- The fixed axle on which a phone stand's column turns. It also closes the column from below.
- Datum: its underside, which rests on a 20 mm seat.
- Holds a knurled brass tripod nut, 9 mm across and 6 long with a 10 mm flange, from 0.1 mm up. The base's 1/4-20 stud reaches 4.8 mm up into it and holds the spindle down.
- Bearings, 4 mm wide: 15 mm bore from 3.0 mm up, 10 mm bore from 13.6 mm, then a 0.8 mm wave washer.
- A gear sits at 18.4 mm: 4.5 thick, bore 7.5 with flats 6 apart, clamped by a washer and an ST2.9 x 13 screw. It takes 0.15 N m when the column is turned by hand.
- The turning tube starts 5.0 mm up, 19.5 mm in radius.
- The turning bearing carrier, 24.3 mm across round the lower bearing, reaches down to 3.2 mm.
- Six screws with 4.2 mm heads are driven from below past it, at (±14.4, 2.4), (±10.3, -12) and (±12.1, 10.1).
- Radial load up to 87 N at the upper bearing, 83 N at the lower.
- 100,000 a year.

One moulding can be axle, gear seat and cover disc, provided the two journals stay in line. I form both in the same half of the mould, so neither has a parting line and they cannot shift against each other. They are 0.04 mm smaller than the bearing bores, for a sliding fit.

PA6-GF30 is strong enough. At the narrow neck above the lower bearing, 87 N on a 6.6 mm lever gives 570 N mm, and a section 10.8 mm across sees about 5 MPa. Level with the nut's top the lever is 7.5 mm, and 650 N mm on a ring 12.4 mm outside and 9 mm inside gives about 5 MPa too.

The nut is moulded in with its flange upward, so a tripod screw pulls the flange against plastic. Its top is closed, and the plastic lies straight on it. A hollow above an open nut, 5.2 to 6.6 mm wide, could not be moulded: its core would have to come out through a thread only 5.0 to 5.3 mm wide inside. I ask the nut's designer for this top: the 9 mm body carried on 2 mm above the flange, to 8.1 mm from the underside, and a flat-bottomed hole 7 mm deep, threaded for at least 5 mm. The stud takes up 4.7 mm of that thread. Between the nut and the gear screw's hole 1.9 mm of plastic remains. The gear's stub has two flats and ends 0.2 mm below the gear's top, so the washer clamps the gear.

The disc is 4.5 mm high, which leaves 0.5 mm to the turning tube. It is dished to a 2 mm floor, and six 4.6 mm holes let the screws and driver through.

CAD program (build123d, mm):

```python
"""Spindle. The lower bearing stands on its shoulder, the upper slides on its journal, and the gear seats on that journal's end."""

import math
from functools import cache
from build123d import *

DRAFT = 0.6  # degrees
WALL = 2
LEAD_IN = 0.3
PILOT_D = 1.75
BIG_PILOT_D = 2.4
BIG_SCREW = 13
TRIPOD_D = 6.35
BASE_Z = 0.6  # underside above the desk
SEAT_H = 8.8
DISC_Z = BASE_Z + SEAT_H
DISC_R, DISC_FOOT_R, DISC_H = 19.5, 19.1, 4.5
ACCESS_D = 4.6  # the screws and their driver pass through the disc
NUT_D, NUT_L, NUT_FLANGE_D, NUT_FLANGE_L, NUT_Z = 9, 6, 10, 1.2, 0.1  # tripod nut
NUT_TOP, NUT_THREAD_L = 2, 5  # its closed top, above the flange, and the depth of its thread
LOWER_BEARING, UPPER_BEARING, BEARING_W = (15, 21), (10, 15), 4  # bore and outside of a 6702ZZ and a 6700ZZ
LOWER_BEARING_Z, UPPER_BEARING_Z, RING_T = 12.4, 23, 0.8
JOURNAL_PLAY = 0.04
PRELOAD_H = 0.8
GEAR_Z = UPPER_BEARING_Z + BEARING_W + PRELOAD_H
GEAR_H = 4.5
STUB_D = 7.5
STUB_FLATS = 6
CARRIER_SCREWS = [(side * x, y) for x, y in ((10.3, -12), (12.1, 10.1)) for side in (-1, 1)]
LEG_X = 14.4
LEG_Y = 2.4
LEGS = [(-LEG_X, LEG_Y), (LEG_X, LEG_Y)]


def figure(plane, *points):
    """A closed polygon on a plane."""
    with BuildSketch(plane) as sketch:
        with BuildLine():
            Polyline(*points, close=True)
        make_face()
    return sketch.sketch


def peg(at, way, d, length, draft=DRAFT):
    """A boss or a core pin that narrows from its root."""
    plane = Plane(origin=at, z_dir=way)
    if not draft:
        return Solid.make_cylinder(d / 2, length, plane)
    return Solid.make_cone(d / 2, d / 2 - length * math.tan(math.radians(draft)), length, plane)


def pilot(at, way, depth, d=PILOT_D):
    """The cored hole for a tapping screw, with its lead-in."""
    return peg(at, way, d, depth).fuse(peg(at, way, d + 2 * LEAD_IN, LEAD_IN + 0.1, 45))


def level(z):
    return Plane.XY.offset(z)


def two_flats(plane, d, flats):
    with BuildSketch(plane) as sketch:
        Circle(d / 2)
        Rectangle(2 * d, flats, mode=Mode.INTERSECT)
    return sketch.sketch


@cache
def make_tripod_nut():
    """Its knurl takes the torque, and its flange the stud's pull. Its closed top keeps the melt out of the thread."""
    with BuildPart() as nut:
        Cylinder(NUT_D / 2, NUT_L + NUT_TOP, align=(Align.CENTER, Align.CENTER, Align.MIN))
        chamfer(nut.edges().sort_by(Axis.Z)[0], LEAD_IN)
        with Locations((0, 0, NUT_L)):
            Cylinder(NUT_FLANGE_D / 2, NUT_FLANGE_L, align=(Align.CENTER, Align.CENTER, Align.MAX))
        add(peg((0, 0, 0), (0, 0, 1), TRIPOD_D, NUT_THREAD_L, 0), mode=Mode.SUBTRACT)
    return nut.part


shoulder, upper, journal_end = LOWER_BEARING_Z - DISC_Z, UPPER_BEARING_Z - DISC_Z, GEAR_Z - DISC_Z
low_r, high_r = ((bore - JOURNAL_PLAY) / 2 for bore, _ in (LOWER_BEARING, UPPER_BEARING))
low_end, top, nut_r = shoulder + BEARING_W, journal_end + GEAR_H - 0.2, NUT_D / 2 - LEAD_IN
with BuildPart() as spindle:
    revolve(figure(Plane.XZ, (nut_r, 0), (DISC_FOOT_R - 0.3, 0), (DISC_FOOT_R, 0.3), (DISC_R, DISC_H), (DISC_R - 1.6, DISC_H),
                   (DISC_FOOT_R - 1.6, WALL), (low_r + RING_T + 0.4, WALL), (low_r + RING_T, shoulder), (low_r, shoulder),
                   (low_r, low_end - LEAD_IN), (low_r - LEAD_IN, low_end), (high_r + 0.4, low_end + 2), (high_r, upper - 0.3),
                   (high_r, journal_end - LEAD_IN), (high_r - LEAD_IN, journal_end), (0, journal_end), (0, NUT_Z + NUT_L),
                   (nut_r, NUT_Z + NUT_L)), Axis.Z)
    add(Pos(0, 0, NUT_Z) * make_tripod_nut(), mode=Mode.SUBTRACT)
    extrude(two_flats(level(journal_end), STUB_D - 0.06, STUB_FLATS - 0.06), amount=top - journal_end, taper=DRAFT)
    chamfer(spindle.edges().group_by(Axis.Z)[-1], LEAD_IN)
    add(pilot((0, 0, top), (0, 0, -1), BIG_SCREW - 0.3, BIG_PILOT_D + 0.1), mode=Mode.SUBTRACT)
    for x, y in (*LEGS, *CARRIER_SCREWS):
        add(peg((x, y, 0), (0, 0, 1), ACCESS_D, DISC_H, -DRAFT), mode=Mode.SUBTRACT)

result = spindle.part
```
